This piece is both the body and the propeller guard of a toy quadcopter that will be flown into walls at 3 m/s. Datum: middle of its underside, nose at -y, z up.

- Propellers: four, 200 mm across, at (±130, ±130); tips at z = 31 to 34. Air must pass freely.
- Seat: a hub plate at z = 0, 96 mm across, with lugs 26 mm wide to y = ±57. Its ribs rise to z = 3.5 inside a 54 mm square and along the diagonal arms.
- Held down at (±38, 0) and (0, ±52) by flanged posts of 4.6 x 6.6 mm; flanges 15.4 mm across, seated at z = 12.
- Electronics: 47 x 74 mm, to z = 13; leads above; an aerial at (-8, 27) to z = 37.
- A 5 mm lamp at y = -108 shines upward; its lead runs back to the electronics.
- Canopy: 0.5 mm thick, glued over the body's top from y = -123 to 132; it follows the foam's shape and hides the posts.
- Room: 600 x 600 x 80 mm. Mass: at most 75 g.
- 50,000 a year.

A guard that takes a wall at 3 m/s should crush and spring back, and 75 g for a piece this wide points to bead foam. I use EPP at 30 g/l, steam-moulded in one piece: 2.09 litres, 63 g.

Each propeller gets a ring with a 238 mm bore, 19 mm clear of the tips. Rings are 16 mm thick and 32 mm deep. At 270 mm outside on 260 mm centres they merge, and 12 mm bridges join them at the sides and tail. A spine 61 mm high covers the electronics and cuts a little into the bores. The rings' faces lean 1 degree from a parting line 3 mm above the underside.

The bay is 50 x 78 x 42 mm, which clears the aerial by 5 mm. A shallow relief clears the hub's ribs, so the foam rests on the rim and lugs. Four 16 mm wells open upward for the posts. A groove 28 mm deep takes the lamp's lead round the front well.

The part in CadQuery (millimetres):

```python
"""Hull."""

import math
import cadquery as cq

ROTOR_OFFSET = 130  # of each rotor from both middle planes
REACH = ROTOR_OFFSET * math.sqrt(2)
DRAFT = 1
RIB_DRAFT = 0.6
RING_OUTSIDE, RING_BORE, RING_DEPTH = 270, 238, 32
RING_LEDGE, RING_LEDGE_LEVEL = 1, 27
RING_TOP_ROUND, RING_FOOT_ROUND, NOSE_ROUND, WEB_ROUND = 3.5, 2, 1.5, 2
HULL_PARTING, HULL_WAIST, FOAM_DRAFT = 3, 17, 1
BRIDGE_WIDTH, BRIDGE_SINK = 12, 0.6
BRIDGES = [(0, 135), (180, 135), (90, 220)]  # bearing, radius of the hollow side
NOSE_WEB, TAIL_WEB = [(-211, 30), (-160, 5)], [(202, 23), (155, 5)]  # they blend the fuselage's ends into the rings: y, half width
NOSE_WEB_BOTTOM, TAIL_WEB_BOTTOM = 9, 5
FUSELAGE = [  # y, half width, crown
    (-209, 17, 30), (-190, 18, 31), (-160, 19, 33), (-125, 21, 36), (-105, 24, 38), (-84, 31, 43), (-58, 42, 52), (-34, 52, 59),
    (-5, 53, 61), (30, 46, 61), (66, 36, 58), (96, 26, 53), (126, 20, 47), (160, 17, 40), (200, 15, 30)]
NOSE_RIDGE = [(-208, 10, 33.8), (-126, 5, 35.4)]  # y, half width, top
FUSELAGE_FULLNESS = 2.1  # of the arch above the waist; 2 is an ellipse
NOSE_ARCH = [(-220, -1), (-220, 10), (-100, 10), (-90, -1)]  # y, z
TAIL_ARCH = [(88, -1), (104, 15), (175, 15), (240, -1)]
ARCH_WIDTH = 200
BAY, BAY_ROUND = (50, 78, 42), 6  # over the board, its leads and its aerial
RIB_RELIEF, ARM_RELIEF, RELIEF_DEPTH = 56, [(22, 10.5), (48.5, 7)], 4.2  # over the hub's square, and along each arm: radius, half width
WELL_D, WELL_FLOOR = 16, 12  # for the fixings, under the canopy
LEAD_GROOVE, GROOVE_WIDTH, GROOVE_DEPTH = [(16, -34), (16, -63), (0, -84)], 7, 28  # from the bay round the front well, and on to the lamp
LAMP_Y, LAMP_SEAT, LAMP_PLAY = -108, 33.5, 0.3
LAMP_D = 5
LAMP_FLANGE = 5.8
LAMP_FLANGE_HEIGHT = 1
ROTORS = {  # bearing of the arm, angle of the blades, +1 for anticlockwise
    "front left": (-45, 60, -1), "rear left": (45, 87, 1), "rear right": (135, 135, -1), "front right": (-135, 72, 1)}
FIXING_X = 38
FIXING_Y = 52
FIXING_POST = (4.6, 6.6)


def slope(degrees):
    return math.tan(math.radians(degrees))


def even(rows, count=36):
    """Rows at even steps along their first value, on curves that pass through the given ones and never overshoot them."""
    rates = [[(v - u) / (b[0] - a[0]) for u, v in zip(a, b)] for a, b in zip(rows, rows[1:])]
    slopes = [rates[0], *([2 * p * q / (p + q) if p * q > 0 else 0 for p, q in zip(a, b)] for a, b in zip(rates, rates[1:])), rates[-1]]
    out = []
    for i in range(count):
        y = rows[0][0] + (rows[-1][0] - rows[0][0]) * i / (count - 1)
        k = min(sum(row[0] <= y for row in rows), len(rows) - 1) - 1
        h = rows[k + 1][0] - rows[k][0]
        t = (y - rows[k][0]) / h
        out.append([(1 + 2 * t) * (1 - t) ** 2 * a + t * (1 - t) ** 2 * h * p + t * t * (3 - 2 * t) * b + t * t * (t - 1) * h * q
                    for a, b, p, q in zip(rows[k], rows[k + 1], slopes[k], slopes[k + 1])])
    return out


def fuselage_section(y, half, crown, keel):
    """A superelliptic arch from waist to waist, on drafted flanks that run down to the keel."""
    high = crown - HULL_WAIST
    lean = slope(FOAM_DRAFT) * high
    turns = [k * math.pi / 400 for k in range(401)]
    rise = [abs(math.sin(t)) ** (2 / FUSELAGE_FULLNESS) if 0 < k < 400 else 0 for k, t in enumerate(turns)]
    fine = [cq.Vector((half - lean * r) * math.copysign(abs(math.cos(t)) ** (2 / FUSELAGE_FULLNESS), math.cos(t)), y, HULL_WAIST + high * r)
            for t, r in zip(turns, rise)]
    run = [0]
    for a, b in zip(fine, fine[1:]):
        run.append(run[-1] + (b - a).Length)
    points = [fine[0]]
    for k in range(1, 12):
        s = run[-1] * k / 12
        i = sum(r <= s for r in run) - 1
        points.append(fine[i] + (fine[i + 1] - fine[i]) * ((s - run[i]) / (run[i + 1] - run[i])))
    points.append(fine[-1])
    ways = [cq.Vector(-lean, 0, way * high).normalized() * (run[-1] / 12) for way in (1, -1)]
    foot = half + slope(FOAM_DRAFT) * (HULL_WAIST - keel)
    corners = [fine[-1], cq.Vector(-foot, y, keel), cq.Vector(foot, y, keel), fine[0]]
    arch = cq.Edge.makeSpline(points, tangents=ways, parameters=list(range(13)), scale=False)
    return cq.Wire.assembleEdges([arch, *(cq.Edge.makeLine(a, b) for a, b in zip(corners, corners[1:]))])


def fuselage():
    """The hull's spine."""
    return cq.Solid.makeLoft([fuselage_section(y, half, crown, -2) for y, half, crown in even(FUSELAGE)])


def ring_section(inner, outer, bottom, top, ledge):
    """Section of a ring or bridge: widest at the parting line, with rounded edges."""
    up, down = slope(FOAM_DRAFT) * (top - HULL_PARTING), slope(FOAM_DRAFT) * (HULL_PARTING - bottom)
    at_ledge = inner + slope(FOAM_DRAFT) * (RING_LEDGE_LEVEL - HULL_PARTING)
    step = [(at_ledge + ledge, RING_LEDGE_LEVEL), (at_ledge, RING_LEDGE_LEVEL)] if ledge else []
    corners = [(inner + down, bottom), (outer - down, bottom), (outer, HULL_PARTING), (outer - up, top), (inner + up + ledge, top), *step, (inner, HULL_PARTING)]
    return (
        cq.Sketch()
        .polygon([*corners, corners[0]])
        .vertices(">Y").fillet(RING_TOP_ROUND)
        .reset()
        .vertices("<Y").fillet(RING_FOOT_ROUND)
        .reset()
    )


def ring():
    section = ring_section(RING_BORE / 2, RING_OUTSIDE / 2, 0, RING_DEPTH, RING_LEDGE)
    return cq.Workplane("XZ").placeSketch(section).revolve(360, (0, 0, 0), (0, 1, 0))


def bridge_centre(radius):
    """How far out a bridge's centre lies, and half the angle from ring to ring."""
    between = radius + RING_OUTSIDE / 2 - BRIDGE_SINK
    angle = math.asin(ROTOR_OFFSET / between)
    return ROTOR_OFFSET + between * math.cos(angle), math.degrees(angle)


def bridge(radius, section):
    """The hollow curve that runs from ring to ring on the +x side."""
    centre, angle = bridge_centre(radius)
    return (
        cq.Workplane("XZ")
        .placeSketch(section)
        .revolve(2 * angle, (0, 0, 0), (0, 1, 0))
        .rotate((0, 0, 0), (0, 0, 1), 180 - angle)
        .translate((centre, 0, 0))
    )


def side_outline(corners, rounds=()):
    """An outline in y and z; rounds: (corner, radius)."""
    side = cq.Sketch().polygon([*corners, corners[0]])
    for corner, radius in rounds:
        side = side.vertices(cq.selectors.NearestToPointSelector((*corner, 0))).fillet(radius).reset()
    return side


def across(outline):
    """A side outline drawn right through the fuselage."""
    return cq.Workplane("YZ").placeSketch(outline).extrude(ARCH_WIDTH / 2, both=True)


def nose_arch():
    return across(side_outline(NOSE_ARCH, [(NOSE_ARCH[2], 8)]))


def tail_arch():
    return across(side_outline(TAIL_ARCH, [(TAIL_ARCH[1], 20), (TAIL_ARCH[2], 120)]))


def web(rows, bottom):
    """Fills the crotch between two rings, flush with their tops; its free edge is rounded."""
    outline = [*((half, y) for y, half in sorted(rows)), *((-half, y) for y, half in sorted(rows)[::-1])]
    return (
        cq.Workplane("XY", origin=(0, 0, bottom))
        .polyline(outline).close()
        .extrude(RING_DEPTH - bottom, taper=FOAM_DRAFT)
        .edges(cq.selectors.NearestToPointSelector((0, rows[0][0], RING_DEPTH)))
        .fillet(WEB_ROUND)
    )


def nose_ridge():
    sections = []
    for y, half, top in NOSE_RIDGE:
        plane = cq.Plane(origin=(0, y, HULL_WAIST), xDir=(1, 0, 0), normal=(0, -1, slope(FOAM_DRAFT)))
        corners = [(-half - 2, -1, 0), (half + 2, -1, 0), (half, top - HULL_WAIST, 0), (-half, top - HULL_WAIST, 0)]
        sections.append(cq.Wire.makePolygon([plane.toWorldCoords(corner) for corner in corners], close=True))
    ridge = cq.Workplane(obj=cq.Solid.makeLoft(sections, True))
    return ridge.faces(">Z").edges("not >Y").fillet(NOSE_ROUND)


def hull_body():
    """The hull's outer shape, before its pockets and holes."""
    below = cq.Workplane("XY").rect(600, 600).extrude(-10)
    spine = cq.Workplane(obj=fuselage()).cut(below).cut(nose_arch())
    hull = cq.Workplane("XY")
    for bearing, _, _ in ROTORS.values():
        hull = hull.union(ring().translate((REACH, 0, 0)).rotate((0, 0, 0), (0, 0, 1), bearing))
    for bearing, radius in BRIDGES:
        section = ring_section(radius, radius + BRIDGE_WIDTH, 0, RING_DEPTH, 0)
        hull = hull.union(bridge(radius, section).rotate((0, 0, 0), (0, 0, 1), bearing))
    return (
        hull
        .union(web(NOSE_WEB, NOSE_WEB_BOTTOM))
        .union(web(TAIL_WEB, TAIL_WEB_BOTTOM))
        .union(spine)
        .union(nose_ridge())
        .cut(tail_arch())
    )


def hull_pockets():
    """All that opens downward: the bay, the relief for the hub's ribs, the groove for the lamp's lead and the lamp's seat."""
    bay = (
        cq.Workplane("XY")
        .placeSketch(cq.Sketch().rect(*BAY[:2]).vertices().fillet(BAY_ROUND).reset())
        .extrude(BAY[2], taper=FOAM_DRAFT)
        .faces(">Z").edges().fillet(BAY_ROUND / 2)
    )
    arm = [*((r, -half) for r, half in ARM_RELIEF), *ARM_RELIEF[::-1]]
    star = (
        cq.Sketch()
        .rect(RIB_RELIEF, RIB_RELIEF)
        .push([cq.Location((0, 0, 0), (0, 0, 1), angle) for angle in (45, 135, 225, 315)])
        .polygon([*arm, arm[0]])
        .reset()
        .clean()
    )
    relief = cq.Workplane("XY").placeSketch(star).extrude(RELIEF_DEPTH, taper=FOAM_DRAFT)
    lead = cq.Wire.makePolygon([cq.Vector(x, y, 0) for x, y in [*LEAD_GROOVE, (0, LAMP_Y - 2)]]).fillet(2 * GROOVE_WIDTH)
    groove = (
        cq.Workplane("XY")
        .newObject(lead.offset2D(GROOVE_WIDTH / 2))
        .toPending()
        .extrude(GROOVE_DEPTH, taper=FOAM_DRAFT)
    )
    seat = (
        cq.Workplane("XY", origin=(0, LAMP_Y, GROOVE_DEPTH - 1))
        .circle(LAMP_FLANGE / 2 + LAMP_PLAY)
        .extrude(LAMP_SEAT + LAMP_FLANGE_HEIGHT - GROOVE_DEPTH + 1)
    )
    return bay.union(relief).union(groove).union(seat)


def wells():
    """The fixings' wells and the holes for their posts, which open upward."""
    post = cq.Sketch().rect(*(size + 0.1 for size in FIXING_POST)).vertices().fillet(1).reset()
    well = (
        cq.Workplane("XY", origin=(0, 0, WELL_FLOOR))
        .circle(WELL_D / 2)
        .extrude(2 * RING_DEPTH, taper=-RIB_DRAFT)
        .union(cq.Workplane("XY").placeSketch(post).extrude(WELL_FLOOR, taper=-DRAFT))
    )
    return cq.Workplane("XY").newObject([well.val().moved(fixing) for fixing in FIXINGS])


def make_hull():
    lamp_hole = cq.Workplane("XY", origin=(0, LAMP_Y, LAMP_SEAT + LAMP_FLANGE_HEIGHT)).cylinder(10, LAMP_D / 2 + 0.1)
    return hull_body().cut(hull_pockets()).cut(wells()).cut(lamp_hole)


FIXINGS = [cq.Location((0, 0, 0), (0, 0, 1), 90 * k) * cq.Location((reach, 0, 0)) for k, reach in enumerate(2 * (FIXING_X, FIXING_Y))]

result = make_hull()
```
